We need the hollow shaft of a short servo motor, 300 a year. Stations run back from the motor's mounting face. Its bearings are 50 mm bore from −1.5 to 5.5 mm and 20 mm bore from 58 to 65 mm. A magnet sleeve of 52 mm bore lies from 16 to 46 mm, 0.5 mm clear of the stator. A 4 mm brake armature with a 23 mm bore sits at 53 mm on three M3 screws, on a 38.8 mm circle. An encoder of 16 mm bore with a flat 7.2 mm off the axis runs from 68 to 78.5 mm and is held by an M14 × 1 nut. From the front, a 39 mm coupling reaches in to 45 mm and ends in a cone, 18 mm across at 46 mm, 12° a side and 7 mm long. An M5 bolt from the rear draws it in. Peak torque is 8 Nm, at 3,600 rpm.

The coupling sets the bore: 42 mm leaves 1.5 mm a side around it, and still 4 mm of wall under the front bearing. I turn the shaft from C45 in two holdings, one from each end.

With 0.5 mm to the stator, both bearing seats are ground in one holding, 0.01 mm over size for a press fit. A 54 mm collar stops the front bearing on one side and the magnet sleeve on the other.

At 46 mm the bore ends in a floor with the matching taper. The socket is 8 mm deep for a 7 mm cone, so the cone never bottoms. The bolt's head sits at 58 mm in a 9 mm way that runs out through the tail. Behind the rear bearing the shaft steps down to the encoder's seat with its milled flat, then to the M14 × 1 thread. Each part behind the collar therefore slides on from the rear over smaller diameters.

The part in CadQuery (millimetres):

```python
"""Rotor shaft."""

from math import cos, radians, sin, tan
import cadquery as cq

BEARING_PRESS = 0.01
ROTOR_FLOOR = 46
TAPER_D, TAPER_ANGLE, TAPER_L = 18, 12, 7
TAPER = 2 * tan(radians(TAPER_ANGLE))
TAPER_FLOOR = ROTOR_FLOOR + TAPER_L + 1
SHAFT_NOSE, SHAFT_D, SHAFT_BORE, SHAFT_COLLAR_D = -2.5, 50, 42, 54
FRONT_BEARING_AT = -1.5
BEARING_W = 7
FRONT_BEARING_END = FRONT_BEARING_AT + BEARING_W
STACK_AT = 16
MAGNET_BORE = 52
ROTOR_BACK, REAR_BEARING_AT, REAR_JOURNAL_D, ARMATURE_PILOT_D = 53, 58, 20, 23
FRONT_SEAT_D, REAR_SEAT_D = SHAFT_D + BEARING_PRESS, REAR_JOURNAL_D + BEARING_PRESS
ENCODER_AT = 68
ENCODER_BORE = 16
ENCODER_FLAT = 7.2
STUB_D = 14
STUB_AT = 76
SHAFT_END = 82
STUB_RELIEF = (STUB_D - 1.5, STUB_AT, STUB_AT + 2)
DRAW_BOLT_SEAT, DRAW_BOLT_ROOM_D = 58, 9
CLEARANCE = {2.5: 2.9, 3: 3.4, 4: 4.5, 5: 5.5}
CHAMFER = 0.5
SHAFT_OUTSIDE = [
    (SHAFT_D - 1, SHAFT_NOSE), (FRONT_SEAT_D, SHAFT_NOSE + CHAMFER), (FRONT_SEAT_D, FRONT_BEARING_END), (SHAFT_COLLAR_D, FRONT_BEARING_END),
    (SHAFT_COLLAR_D, STACK_AT), (MAGNET_BORE - 0.04, STACK_AT), (MAGNET_BORE - 0.04, ROTOR_BACK - 1), (MAGNET_BORE - 2, ROTOR_BACK),
    (ARMATURE_PILOT_D - 0.03, ROTOR_BACK), (ARMATURE_PILOT_D - 0.03, REAR_BEARING_AT - 0.3), (ARMATURE_PILOT_D - 0.6, REAR_BEARING_AT),
    (REAR_SEAT_D, REAR_BEARING_AT), (REAR_SEAT_D, ENCODER_AT - CHAMFER), (REAR_JOURNAL_D - 1, ENCODER_AT),
    (ENCODER_BORE - 0.03, ENCODER_AT), (ENCODER_BORE - 0.03, STUB_AT - 0.3), (ENCODER_BORE - 0.6, STUB_AT),
    (STUB_D, STUB_AT), (STUB_D, SHAFT_END - 0.6), (STUB_D - 1.2, SHAFT_END)]
SHAFT_MOUTH = [
    (SHAFT_BORE + 1, SHAFT_NOSE), (SHAFT_BORE, SHAFT_NOSE + CHAMFER), (SHAFT_BORE, ROTOR_FLOOR), (TAPER_D + 1, ROTOR_FLOOR),
    (TAPER_D - TAPER * CHAMFER, ROTOR_FLOOR + CHAMFER), (TAPER_D - TAPER * (TAPER_FLOOR - ROTOR_FLOOR), TAPER_FLOOR), (CLEARANCE[5], TAPER_FLOOR)]


def polar(r, angle):
    return r * cos(radians(angle)), r * sin(radians(angle))


def bolt_circle(r, count, start=0):
    return [polar(r, start + 360 * k / count) for k in range(count)]


ARMATURE_HOLES = bolt_circle(19.4, 3, 60)  # their heads pass the rear bearing, and the freed armature then draws it off


def half_section(*outlines):
    """The outline to revolve about z."""
    return cq.Workplane("XZ").polyline([(d / 2, z) for outline in outlines for d, z in outline]).close()


def band(inner, outer, z0, z1):
    return half_section([(inner, z0), (outer, z0), (outer, z1), (inner, z1)])


draw_bolt_way = [(CLEARANCE[5], DRAW_BOLT_SEAT), (DRAW_BOLT_ROOM_D, DRAW_BOLT_SEAT), (DRAW_BOLT_ROOM_D, SHAFT_END)]
shaft = half_section(SHAFT_OUTSIDE[::-1], SHAFT_MOUTH, draw_bolt_way).revolve(360, (0, 0), (0, 1))
shaft = shaft.cut(band(STUB_RELIEF[0], ENCODER_BORE, *STUB_RELIEF[1:]).revolve(360, (0, 0), (0, 1)))

# the flat that clocks the encoder
shaft = shaft.cut(
    cq.Workplane("XY", origin=(ENCODER_FLAT, 0, ENCODER_AT))
    .box(ENCODER_BORE, ENCODER_BORE, STUB_AT - ENCODER_AT, centered=(False, True, False))
)

shaft = shaft.cut(
    cq.Workplane("XY", origin=(0, 0, ROTOR_FLOOR))
    .pushPoints(ARMATURE_HOLES)
    .circle(1.5)
    .extrude(ROTOR_BACK - ROTOR_FLOOR)
)

result = shaft
```
